The turret of a small robot arm turns on a ball bearing, driven by a servo whose cross-shaped horn must be held still. This part sits inside the bearing, holds its inner ring down, and holds the horn. Datum: the fixed seat that ring and part stand on, and the turning axis.

- Inner ring: 40 mm bore, 43.6 mm outside, 7 mm wide.
- Four M3 screws at 15 mm radius, on the diagonals of the cross, go down through the seat.
- Nylon horn, from 1 to 3.5 mm above the seat: hub 13 mm across, four arms 9 mm wide at the root and 4.4 mm at the tip, 18 mm tip radius. It must centre on the axis and pass 1.08 N m, but no thrust. Nylon swells in damp air.
- The servo's stepped boss turns above: 10.5 mm across down to 7.9 mm, 13.5 mm across down to 8.7 mm. Elsewhere stay below 9.5 mm.
- Tilting moment on the bearing: 2.4 N m.
- 300 a year.

Pilot, flange and nest must share one axis, so all three are milled from acetal plate in one set-up. A second set-up faces the part, sinks the screw heads and chamfers the nest. Acetal hardly swells and slides well against nylon.

The pilot is 39.98 mm, a push fit in the ring, and exactly 7 mm high. A 43 mm flange, 1.3 mm thick, then catches the ring without the screws bending anything over air. Tilt lifts the ring with about 2.4 / 0.04 = 60 N.

The nest follows the horn with 0.1 mm of play at the flanks, which centre it and take the torque. The tips get 0.2 mm more, for swelling. It is open in height, so no thrust can build up. The longer slots widen the play to 0.11 mm where horn and nest touch, 16 mm out, which costs about 0.8° of backlash.

A 20 mm bore clears the servo's boss. Counterbores of 6.5 mm leave 3 mm under the screw heads. The thinnest wall, outside the horn's tips, is 1.7 mm.

The model, in OpenSCAD:

```openscad
// Centring disc.

$fn = 180;

THIN = 3;
M3_HOLE = 3.6;
HORN_R = 18;
HORN_ROOT_W = 9;
HORN_TIP_W = 4.4;
COLUMN_R = 15;
BEARING_W = 7;
BEARING_PILOT = 39.98;
LEAD_IN = 0.3;
PILOT_H = BEARING_W;
FLANGE_T = 1.3;
HUB_BORE = 20;
COUNTERBORE = 6.5;
DISC_D = 43;
NEST_PLAY = 0.1;
NEST_RUN_ON = 0.2;  // more room at the horn's tips, since its nylon swells in damp air

height = PILOT_H + FLANGE_T;
eps = 0.01;

// Outline of one arm of the cross horn, grown by play, and longer by run_on.
module horn_arm(play = 0, run_on = 0) {
    tip = HORN_TIP_W / 2 + play;
    root = HORN_ROOT_W / 2 + play;
    reach = HORN_R - HORN_TIP_W / 2 + run_on;
    polygon([[0, -root], [reach, -tip], [reach, tip], [0, root]]);
    translate([reach, 0]) circle(tip);
}

// Cuts a convex outline through the disc, with a lead-in at the top.
module cut_with_lead_in() {
    translate([0, 0, -eps])
        linear_extrude(height + 2 * eps) children();
    hull() {
        translate([0, 0, height - LEAD_IN])
            linear_extrude(eps) children();
        translate([0, 0, height + eps])
            linear_extrude(eps) offset(delta = LEAD_IN + eps) children();
    }
}

module counterbored_hole() {
    translate([0, 0, -eps])
        cylinder(d = M3_HOLE, h = height + 2 * eps);
    translate([0, 0, THIN])
        cylinder(d = COUNTERBORE, h = height - THIN + eps);
}

// Pilots the bearing's inner ring, and keeps it on the seat with its flange.
module body() {
    pilot_r = BEARING_PILOT / 2;
    rotate_extrude()
        polygon([
            [0, 0],
            [pilot_r - LEAD_IN, 0],
            [pilot_r, LEAD_IN],
            [pilot_r, PILOT_H],
            [DISC_D / 2, PILOT_H],
            [DISC_D / 2, height],
            [0, height]
        ]);
}

// The flanks of its nest centre the horn on the bearing's axis, and take the torque but no thrust
module nest() {
    cut_with_lead_in() circle(d = HUB_BORE);
    for (a = [0 : 90 : 270])
        rotate(a)
            cut_with_lead_in() horn_arm(NEST_PLAY, NEST_RUN_ON);
}

difference() {
    body();
    nest();
    for (a = [45 : 90 : 315])
        rotate(a)
            translate([COLUMN_R, 0, 0]) counterbored_hole();
}
```
